This is the upper half of a toy quadcopter's body. Datum: the floor midway between the rotors, nose toward −y, z up.

- Lower half: seam at z 40.7 ahead of y −13, 30.2 amidships, 19.4 behind y 10.
- Screws, 1.4 mm, rise from it at (±22, −29), (±20.5, 28), (±21.2, −62.8) and (±23.8, −52.8). The first two pairs pass through hinge posts; the arm roots turning on them end at z 41.3 and 17.8 and must not lift.
- Arms: 11 mm wide. Open, the front pair points 30° ahead of sideways and the rear pair 30° behind it. They fold 120° to lie along the body, inner sides at x ±23.5 (front) and ±22 (rear), and need windows in the sides.
- Battery: 28 mm wide, top at z 26.1, slides in through the tail at y 45.7.
- Rear motor leads: rise beside the battery at x ±18 to ±21, near y 20. As the arms fold, the leads swing back with the roots, past x ±16 at y 28; keep them out of the battery's way.
- Flight board: top face z 30, edges x ±15; hold it down near y 7.
- Light board: top edge z 44.2 at y −64.
- Nose lens: 43.4 mm wide, z 36.7 to 45.4.
- Tail lens: 12.8 × 3.6 mm at z 34.2.
- Button: 4.6 mm, at (0, 26.9), flange below z 43.5.

Expect hard landings. 300,000 a year.

The shell closes the body and also holds down the arms, the boards and the battery, so most of the work is on its inside. I mould it in ABS with a 1 mm roof and sides of 0.9 to 1 mm. The bosses and ribs inside point down and draw with the core. Of the openings in the side walls, only the tail lens window does not run out at the seam, and it takes one slide.

Eight 3 mm bosses with 1.1 mm pilot holes take the screws. At each hinge, crossed ribs end 0.05 mm above the arm root, so the arm turns but cannot lift. Over the rear arms the shell reaches down to close the top of their windows.

A fin on each side stops 0.2 mm above the battery, with a sloped rear edge as its lead-in. From it a prong reaches down beside the battery, where the rear motor leads swing closest, and fences them off. Two rails carry the tail opening's upper edge on into the bay. Short ribs hold down the flight board and the light board. The button's hole is 4.9 mm, and the boss round it keeps the flange in.

The model, in CadQuery:

```python
"""Top shell."""

import math
import cadquery as cq

WALL = 0.9
SHELL_WALL = 1
RIB = 1
RIB_DRAFT, SHUT_OFF = 0.6, 3
PLAY = 0.1
SCREW_LONG = 5
PILOT_D = 1.1
BOSS_D = 3
TIP_ROOM = 0.6
HEAD_SEAM, WAIST_SEAM, TAIL_SEAM = 40.7, 30.2, 19.4
SEAM = [(-13.4, HEAD_SEAM), (-11.9, WAIST_SEAM), (8.5, WAIST_SEAM), (10.1, TAIL_SEAM, 1.8)]
NOSE_Y, NOSE_R, TAIL_Y = -72.4, 48, 45.7
BACK_ROWS = [
    (-76, 0, 19, 39.7, 14, 44.6, 5, 43.2),
    (-72.4, 5.2, 22.8, 39.7, 15, 46.3, 5, 44.4),
    (-68, 4, 24.6, 39.7, 13, 47.6, 6.2, 46.1),
    (-61, 2, 26, 39.7, 10.6, 48.5, 6.8, 47.5),
    (-50, 0, 27.3, 39.7, 9.9, 48.9, 7.1, 48),
    (-35, 0, 28, 39.7, 10.5, 49.1, 7.8, 48.2),
    (-20, 0, 28.1, 39.7, 11.3, 49, 8.7, 48.1),
    (0, 0, 28, 39, 12, 48.5, 9.3, 47.7),
    (16, 0, 27, 38, 12.1, 47.7, 9.4, 46.9),
    (27, 0, 26, 36.5, 12, 46.6, 9.3, 45.8),
    (36, 0, 25, 34.5, 11.8, 44.7, 9.1, 43.9),
    (41, 0, 24, 32.5, 11.6, 42.7, 9, 41.9),
    (44, 0, 23.5, 29.5, 11.5, 39.8, 9, 39.1),
    (47, 0, 23, 25, 11.4, 35, 9, 34.4),
]
BACK_FULLNESS = 2.7
CHEEK_X = 22
HEAD_CORNER, NECK = (32, -26.3), (16.4, -11.9)
BACK_DRAFT = 2
TAIL_KNEE_Z = 27
TAIL_LEAN = 8
TAIL_FACET = ((13.4, 45.4, 27.4), (0.85, 0.5, 0.24))  # a point on it, its normal
SHOULDER = [(15, 11.2), (27.2, 22.6, 1.5), (25.2, 36.6, 2), (15.8, TAIL_Y, 1)]
SHOULDER_ROOFS = [((26.3, 29, 26.3), (0.5, 0.04, 1)), ((25, 36.4, 26.3), (0.51, 0.45, 1))]
SHOULDER_ROUND_TOP = 28  # the roofs cut off the rounded corners below this height
SHOULDER_BLEND = 3
SHOULDER_RIBS_Y, SHOULDER_RIB_TOP = (27, 28.4, 29.8), 26
NOTCHES_Y, NOTCH_L, NOTCH_X, NOTCH_DEPTH = (-1.3, 9, 19.2), 6, 13.6, 0.8
NOSE_SCREWS, NOSE_SEAT_Z = [(21.2, -62.8), (23.8, -52.8)], 38.8
GUIDE_RIB_Y = 7
BAY_FIN_Y = 27.5
ROOF_RAIL = (11.2, 39.5)
FENCE_Z = 19
BAY_PLAY = (0.15, 0.2)
BAY_LIP_X = 12.5
BAY_RIB = 1.2
LENS_HALF = [(0, 43), (3.5, 43), (7.5, 43.4), (11.7, 44.7), (15.8, 45.4), (20, 44), (21.7, 40.9), (20, 37.9), (16, 36.7), (11.8, 37.7), (7.5, 39.3), (3.5, 40), (0, 40.1)]
LENS_T = 1.2
LENS_EYE_D = 4.8
LENS_EYE_Z = 41.4
LED_Z = 41.1
LIGHT_BOARD, LIGHT_BOARD_Y, LIGHT_RIB_X = (36.4, 6.2), -64.1, 8
TAIL_LENS, TAIL_LENS_Z = (12.8, 3.6), 34.2
BUTTON_Y = 26.9
BUTTON_D = 4.6
BUTTON_SEAT_Z = 43.9
CRANK = 7
ARM_W = 11
ARM_OPEN = 30
FRONT_HINGE, REAR_HINGE = (22, -29, 33.1), (20.5, 28, 9.6)
ROOT_LOW = 1.3
ROOT_HIGH = 8.2
TUBE_D = 7
SILL_GAP = 0.3
WINDOW_X = 20.2
POST_SPIGOT = 0.7
PACK_W = 28
PACK_Z = (15.1, 26.1)
PACK_PLAY = 0.25
BOARD_T = 0.8
FLIGHT_Z = 29.2
FLIGHT_X = 15


def tan(degrees):
    return math.tan(math.radians(degrees))


def polar(r, degrees, centre=(0, 0)):
    return centre[0] + r * math.cos(math.radians(degrees)), centre[1] + r * math.sin(math.radians(degrees))


def outline(points, z, inset=0.0, lean=0.0):
    """The edges at height z through corners (x, y) or (x, y, radius), moved inward by inset and then by lean."""
    corners = [cq.Vector(p[0], p[1], z) for p in points]
    flat = [cq.Vector(p[0], p[1], 0) for p in points]
    sense = math.copysign(1, sum(a.cross(b).z for a, b in zip(flat, flat[1:] + flat[:1])))
    ends = []
    for k, point in enumerate(points):
        come, go = (corners[k] - corners[k - 1]).normalized(), (corners[(k + 1) % len(points)] - corners[k]).normalized()
        turn = math.atan2(come.cross(go).z, come.dot(go))
        left = cq.Vector(0, 0, 1).cross(come + go).normalized()
        at = corners[k] + left * (sense * (inset + lean) / math.cos(turn / 2))
        if len(point) > 2:
            bend = sense * math.copysign(1, turn)
            r = max(point[2] - inset * bend, 0.4) - lean * bend
            run = r * abs(math.tan(turn / 2))
            ends.append((at - come * run, at + left * math.copysign(r / math.cos(turn / 2) - r, turn), at + go * run))
        else:
            ends.append((at,))
    edges = []
    for this, after in zip(ends, ends[1:] + ends[:1]):
        edges += [cq.Edge.makeThreePointArc(*this)] if len(this) > 1 else []
        edges += [cq.Edge.makeLine(this[-1], after[0])] if (after[0] - this[-1]).Length > 1e-6 else []
    return edges


def whole(half):
    """A symmetric outline from the corners of its +x half."""
    return [*half, *[(-p[0], *p[1:]) for p in reversed(half) if p[0]]]


def oblong(x0, x1, y0, y1, r=0):
    return [(x, y, r) if r else (x, y) for x, y in ((x0, y0), (x1, y0), (x1, y1), (x0, y1))]


def drafted_side(low, high):
    """The flat or conical face between an edge of the lower outline and the same edge of the upper one."""
    if low.geomType() == "LINE":
        corners = [low.startPoint(), low.endPoint(), high.endPoint(), high.startPoint()]
        return cq.Face.makeFromWires(cq.Wire.makePolygon(corners, close=True))
    centre = low.arcCenter()
    a, b = low.startPoint() - centre, low.endPoint() - centre
    turn = math.degrees(math.atan2(a.cross(b).z, a.dot(b)))
    first = a if turn > 0 else b
    rise = high.startPoint().z - low.startPoint().z
    wedge = cq.Solid.makeCone(low.radius(), high.radius(), rise, centre, cq.Vector(0, 0, 1), abs(turn))
    wedge = wedge.rotate(centre, centre + cq.Vector(0, 0, 1), math.degrees(math.atan2(first.y, first.x)))
    return next(f for f in wedge.Faces() if f.geomType() == "CONE")


def prism(points, z0, z1, draft=0.0, inset=0.0, at=None):
    """An outline extruded from z0 to z1. It has its size at z0 (or at the height at), and leans in by draft toward z1."""
    if not draft:
        return cq.Solid.extrudeLinear(cq.Wire.assembleEdges(outline(points, z0, inset)), [], cq.Vector(0, 0, z1 - z0))
    neutral = z0 if at is None else at
    low, high = [outline(points, z, inset, (z - neutral) * tan(draft)) for z in (z0, z1)]
    faces = [cq.Face.makeFromWires(cq.Wire.assembleEdges(edges)) for edges in (low, high)]
    faces += [drafted_side(a, b) for a, b in zip(low, high)]
    return cq.Solid.makeSolid(cq.Shell.makeShell(faces))


def slab(x0, x1, y0, y1, z0, z1, draft=0.0):
    return prism(oblong(x0, x1, y0, y1), z0, z1, draft)


def across(points, x0, x1):
    """An outline of (y, z) corners, extruded along x."""
    return prism(points, x0, x1).moved(cq.Location(cq.Plane.YZ()))


def along(points, y0, y1):
    """An outline of (x, z) corners, extruded along y."""
    return prism(points, -y0, -y1).moved(cq.Location(cq.Plane.XZ()))


def rod(at, d, z0, z1, draft=0.0):
    """An upright round of diameter d at z0, which leans in by draft toward z1."""
    foot, way, high = cq.Vector(at[0], at[1], z0), cq.Vector(0, 0, math.copysign(1, z1 - z0)), abs(z1 - z0)
    if draft:
        return cq.Solid.makeCone(d / 2, d / 2 - high * tan(draft), high, foot, way)
    return cq.Solid.makeCylinder(d / 2, high, foot, way)


def both(*solids):
    return [*solids, *[s.mirror("YZ") for s in solids]]


def group(solids):
    return cq.Workplane("XY").newObject(solids)


def pilot(at, z0, z1):
    """The hole of a tapping screw that enters at z0, with its lead-in."""
    way = math.copysign(1, z1 - z0)
    return [rod(at, PILOT_D, z0, z1), rod(at, PILOT_D + 0.4, z0, z0 + way * 0.3, 45)]


def beyond(point, normal, inset=0.0):
    """All that lies outside a plane, which is moved inward by inset."""
    normal = cq.Vector(*normal).normalized()
    return cq.Workplane(cq.Plane(origin=cq.Vector(*point) - normal * inset, normal=normal)).rect(400, 400).extrude(200)


def evenly(rows, count):
    """Rows at even steps of their first column, on curves that pass through the given ones and never overshoot."""
    rates = [[(v - u) / (b[0] - a[0]) for u, v in zip(a, b)] for a, b in zip(rows, rows[1:])]
    slopes = [rates[0], *([2 * p * q / (p + q) if p * q > 0 else 0 for p, q in zip(a, b)] for a, b in zip(rates, rates[1:])), rates[-1]]
    out = []
    for i in range(count):
        s = rows[0][0] + (rows[-1][0] - rows[0][0]) * i / (count - 1)
        k = max(j for j in range(len(rates)) if rows[j][0] <= s + 1e-9)
        h = rows[k + 1][0] - rows[k][0]
        t = (s - rows[k][0]) / h
        out.append([(1 + 2 * t) * (1 - t) ** 2 * a + t * (1 - t) ** 2 * h * p + t * t * (3 - 2 * t) * b + t * t * (t - 1) * h * q
                    for a, b, p, q in zip(rows[k], rows[k + 1], slopes[k], slopes[k + 1])])
    return out


def hull(rows, fullness, base_z, inset):
    """The back, lofted along y: two round flanks and a channel between them, closed flat at base_z."""
    grid = []
    for y, bow, half, mid, ridge_x, ridge_z, channel_x, channel_z in evenly(rows, round((rows[-1][0] - rows[0][0]) / 3.6) + 1):
        rays = [(math.cos(math.radians(a)), math.sin(math.radians(a))) for a in range(0, 91, 15)]
        flank = [(c / (size := (c ** fullness + s ** fullness) ** (1 / fullness)), s / size) for c, s in rays]
        line = [(ridge_x + (half - ridge_x) * u, mid + (ridge_z - mid) * v) for u, v in flank]
        line += [(ridge_x + (channel_x - ridge_x) * t, ridge_z + (channel_z - ridge_z) * t * t * (3 - 2 * t)) for t in (1 / 3, 2 / 3, 1)]
        line += [(0, channel_z + 0.2 * (channel_x / 9) ** 2)]
        grid.append([cq.Vector(x, y + bow * (x / CHEEK_X) ** 2, z) for x, z in line])
    sections = []
    for i, row in enumerate(grid):
        moved = []
        for j, p in enumerate(row):
            round_it = cq.Vector(-1, 0, 0) if j == len(row) - 1 else cq.Vector(0, 0, 1) if j == 0 else row[j + 1] - row[j - 1]
            normal = round_it.cross(grid[min(i + 1, len(grid) - 1)][j] - grid[max(i - 1, 0)][j]).normalized()
            q = p + normal * (inset * (WALL + (SHELL_WALL - WALL) * abs(normal.z)) / SHELL_WALL)  # the flanks are a little thinner than the roof
            moved.append(cq.Vector(q.x, p.y if i in (0, len(grid) - 1) else q.y, q.z))
        other = [cq.Vector(-p.x, p.y, p.z) for p in moved]
        feet = [cq.Vector(p.x, moved[0].y, base_z - inset) for p in (other[0], moved[0])]
        runs = [moved[:7], moved[6:10], [*moved[9:], other[9]], other[9:5:-1], other[6::-1]]
        edges = [cq.Edge.makeSpline(run, parameters=list(range(len(run)))) for run in runs]
        edges += [cq.Edge.makeLine(a, b) for a, b in zip([other[0], *feet], [*feet, moved[0]])]
        sections.append(cq.Wire.assembleEdges(edges))
    return cq.Solid.makeLoft(sections)


def head_plan(rest):
    """The head seen from above: the arc of the nose, and the slanted faces behind the front hinges."""
    sweep = 36
    apex = NOSE_Y - NOSE_R * (1 / math.cos(math.radians(sweep)) - 1)
    return whole([(0, apex, NOSE_R), (HEAD_CORNER[0], apex + HEAD_CORNER[0] * tan(sweep)), HEAD_CORNER, *rest])


def under_seam():
    return across([(-100, -20), (-100, HEAD_SEAM), *SEAM, (80, TAIL_SEAM), (80, -20)], -60, 60)


def behind_nose(depth):
    return rod((0, NOSE_Y + NOSE_R), 2 * (NOSE_R - depth), 25, 55)


def tail_lean(inset):
    return beyond((0, TAIL_Y - (TAIL_KNEE_Z - TAIL_SEAM) * tan(BACK_DRAFT), TAIL_KNEE_Z), (0, 1, tan(TAIL_LEAN)), inset)


def upper_skin(inset):
    """All that the top shell's outside encloses, or the room that lies inset below it."""
    tail_y, slim = TAIL_Y - (HEAD_SEAM - TAIL_SEAM) * tan(BACK_DRAFT), inset * WALL / SHELL_WALL
    shoulders = cq.Workplane(obj=prism(whole(SHOULDER), TAIL_SEAM - 2 - 2 * inset, SHOULDER_ROUND_TOP, BACK_DRAFT, slim, at=TAIL_SEAM))
    shoulders = shoulders.union(group([prism(whole([p[:2] for p in SHOULDER]), SHOULDER_ROUND_TOP, 40, BACK_DRAFT, slim, at=TAIL_SEAM)]))
    for (x, y, z), (nx, ny, nz) in SHOULDER_ROOFS:
        for side in (1, -1):
            shoulders = shoulders.cut(beyond((side * x, y, z), (side * nx, ny, nz), slim))
    skin = cq.Workplane(obj=hull(BACK_ROWS, BACK_FULLNESS, TAIL_SEAM - 3, inset)).intersect(
        group([prism(head_plan([NECK, (NECK[0], tail_y)]), TAIL_SEAM - 1 - 2 * inset, 55, BACK_DRAFT, inset, at=HEAD_SEAM)])
    )
    (x, y, z), (nx, ny, nz) = TAIL_FACET
    for side in (1, -1):
        skin = skin.cut(beyond((side * x, y, z), (side * nx, ny, nz), inset))
    skin = skin.union(shoulders).cut(tail_lean(inset))
    on_shoulder = lambda v: TAIL_FACET[0][0] - 2 < abs(v.X) < NECK[0] + 1 and TAIL_KNEE_Z < v.Z < WAIST_SEAM + 3 and v.Y > SHOULDER[0][1]
    blends = [e for e in skin.edges().vals() if all(map(on_shoulder, e.Vertices())) and abs(e.tangentAt(0.5).y) > 0.5]
    return skin.newObject(blends).fillet(SHOULDER_BLEND + inset)


def lens_plug(grow, y0, y1):
    """The dumbbell of the nose lens, extruded along y."""
    half = [cq.Vector(*p) for p in LENS_HALF]
    ways = [cq.Vector(1, 0), *[(b - a).normalized() for a, b in zip(half, half[2:])], cq.Vector(-1, 0)]
    line = [p + cq.Vector(-w.y, w.x) * grow for p, w in zip(half, ways)]
    eye = cq.Workplane("XZ", origin=(0, y0, 0)).moveTo(0, LENS_EYE_Z).circle(LENS_EYE_D / 2 + grow).extrude(y0 - y1)
    return (
        cq.Workplane("XZ", origin=(0, y0, 0))
        .spline(line, tangents=[ways[0], ways[-1]])
        .close()
        .extrude(y0 - y1)
        .mirror("YZ", union=True)
        .union(eye)
    )


def lens_window():
    return lens_plug(PLAY, NOSE_Y - 2, NOSE_Y + 10).cut(group([behind_nose(LENS_T + 0.3)]))


def hinge_window(hinge, aft, jamb_x, z0, z1, gap=0.0):
    """The opening that an arm swings in; the arm stops on the lower half, not on this shell. aft: 1 at the tail, -1 at the head."""
    x, y = polar(CRANK + ARM_W / 2 + gap, aft * (90 + ARM_OPEN), hinge)
    flank = lambda to: (to, y + aft * (to - x) * tan(ARM_OPEN))
    return prism([flank(17.5), flank(40), (40, aft * 10), (jamb_x, aft * 10), (jamb_x, aft * 22), (17.5, aft * 25)], z0, z1, -SHUT_OFF, at=hinge[2] + ROOT_LOW)


def fold_x(hinge):
    """Where the inner side of the folded arm lies."""
    return hinge[0] + CRANK - ARM_W / 2


def rear_lintels():
    """Where the top shell reaches down into the rear windows."""
    return both(hinge_window(REAR_HINGE, 1, fold_x(REAR_HINGE) + 0.2, REAR_HINGE[2] + ROOT_HIGH + SILL_GAP, TAIL_SEAM + 1, -0.2))


def front_windows(z0, z1, gap=0.0):
    return both(hinge_window(FRONT_HINGE, -1, WINDOW_X, z0, z1, gap))


def pack_opening():
    x, (low, high) = PACK_W / 2 + PACK_PLAY, (PACK_Z[0] - PACK_PLAY, PACK_Z[1] + PACK_PLAY)
    return along(whole([(x - 0.05, low, 1), (x + 0.3, TAIL_SEAM), (x - 0.05, high, 1)]), TAIL_Y - 3.5, TAIL_Y + 2)


def tail_lens_plug(grow, y0, y1):
    w, h = TAIL_LENS[0] / 2 + grow, TAIL_LENS[1] / 2 + grow
    return along(oblong(-w, w, TAIL_LENS_Z - h, TAIL_LENS_Z + h, 0.8 + grow), y0, y1)


def post_top(hinge):
    return hinge[2] + ROOT_HIGH + 0.05


def body_screws():
    """Place, height of the seat and height of the boss's tip for the screws that hold the top shell, on the left side."""
    return [*[(h[:2], post_top(h) - 2, post_top(h) - POST_SPIGOT) for h in (FRONT_HINGE, REAR_HINGE)], *[(at, NOSE_SEAT_Z, HEAD_SEAM) for at in NOSE_SCREWS]]


def edge_z(y):
    """Height of the back's ridge at y."""
    return next(a[5] + (b[5] - a[5]) * (y - a[0]) / (b[0] - a[0]) for a, b in zip(BACK_ROWS, BACK_ROWS[1:]) if b[0] >= y)


def notches():
    return both(*[slab(NOTCH_X, 20, y - NOTCH_L / 2, y + NOTCH_L / 2, edge_z(y) - NOTCH_DEPTH - 0.2, 50, -20) for y in NOTCHES_Y])


def bay_side():
    return PACK_W / 2 + BAY_PLAY[0]


def bay_roof():
    return PACK_Z[1] + BAY_PLAY[1]


def bay_fin(y):
    """Hangs from the top shell and holds the pack down; its rear edge is a lead-in."""
    z, half = bay_roof(), BAY_RIB / 2
    fin = slab(BAY_LIP_X, 17.3, y - half, y + half, z, 52, -0.5)
    return fin.intersect(across([(y - 2, z), (y, z), (y + 2, z + 2), (y + 2, 52), (y - 2, 52)], 0, 20))


light_top = LED_Z + LIGHT_BOARD[1] / 2 + PLAY
ribs = []
for at, _, tip in body_screws():
    ribs += both(rod(at, BOSS_D, tip, 52, -RIB_DRAFT))
for hinge in (FRONT_HINGE, REAR_HINGE):  # crossed ribs bear on the arm's root
    (x, y), r = hinge[:2], TUBE_D / 2 - PLAY
    ribs += both(slab(x - r, x + r, y - RIB / 2, y + RIB / 2, post_top(hinge), 52, -RIB_DRAFT), slab(x - RIB / 2, x + RIB / 2, y - r, y + r, post_top(hinge), 52, -RIB_DRAFT))
x, y, board_top = FLIGHT_X - 0.9, GUIDE_RIB_Y, FLIGHT_Z + BOARD_T  # hold the flight board down on its ribs
ribs += both(slab(x, FLIGHT_X, y - RIB / 2, y + RIB / 2, board_top, WAIST_SEAM + 0.2), slab(x, 18, y - RIB / 2, y + RIB / 2, WAIST_SEAM + PLAY, 52, -RIB_DRAFT))
ribs += both(slab(LIGHT_RIB_X - RIB / 2, LIGHT_RIB_X + RIB / 2, LIGHT_BOARD_Y - 2.5, LIGHT_BOARD_Y + 1.5, light_top, 52, -RIB_DRAFT))
x, y = ROOF_RAIL  # two rails carry the lintel of the pack's opening on into the bay
ribs += both(slab(x - BAY_RIB / 2, x + BAY_RIB / 2, y, TAIL_Y, PACK_Z[1] + PACK_PLAY, 52, -0.5), bay_fin(BAY_FIN_Y))
y = BAY_FIN_Y  # a prong beside the pack fences off the rear motor's leads
ribs += both(slab(bay_side() + 0.1, bay_side() + 0.1 + BAY_RIB, y - BAY_RIB / 2, y + BAY_RIB / 2, FENCE_Z, bay_roof() + 1, -0.5))
ribs += [rod((0, BUTTON_Y), BUTTON_D + 2.4, BUTTON_SEAT_Z, 52, -RIB_DRAFT)]
for y in NOTCHES_Y:  # the wall goes round each notch
    ribs += both(slab(NOTCH_X - SHELL_WALL, 20, y - NOTCH_L / 2 - SHELL_WALL, y + NOTCH_L / 2 + SHELL_WALL, edge_z(y) - NOTCH_DEPTH - SHELL_WALL - 0.2, 52))
inside = cq.Workplane(obj=ribs[0]).union(group(ribs[1:])).intersect(upper_skin(WALL / 2))

shell = upper_skin(0)
(x0, y0), (x1, y1) = SHOULDER[1][:2], SHOULDER[2][:2]
for y in SHOULDER_RIBS_Y:
    shell = shell.union(group(both(rod((x0 + (x1 - x0) * (y - y0) / (y1 - y0) - 0.1, y), 1, TAIL_SEAM - 0.6, SHOULDER_RIB_TOP - 0.4, RIB_DRAFT))))
shell = (
    shell.cut(upper_skin(SHELL_WALL))
    .cut(group([under_seam().cut(*rear_lintels())]))
    .cut(group(front_windows(HEAD_SEAM - 1, FRONT_HINGE[2] + ROOT_HIGH + SILL_GAP, PLAY)))
    .cut(lens_window())
    .cut(group([pack_opening(), tail_lens_plug(PLAY / 2, TAIL_Y - 4, TAIL_Y + 2)]))
    .union(inside)
    .cut(group(notches()))
)
for at, seat, tip in body_screws():
    shell = shell.cut(group(both(*pilot(at, tip, seat + SCREW_LONG + TIP_ROOM))))
shell = shell.cut(group([rod((0, BUTTON_Y), BUTTON_D + 0.3, BUTTON_SEAT_Z, 50)]))

result = shell
```
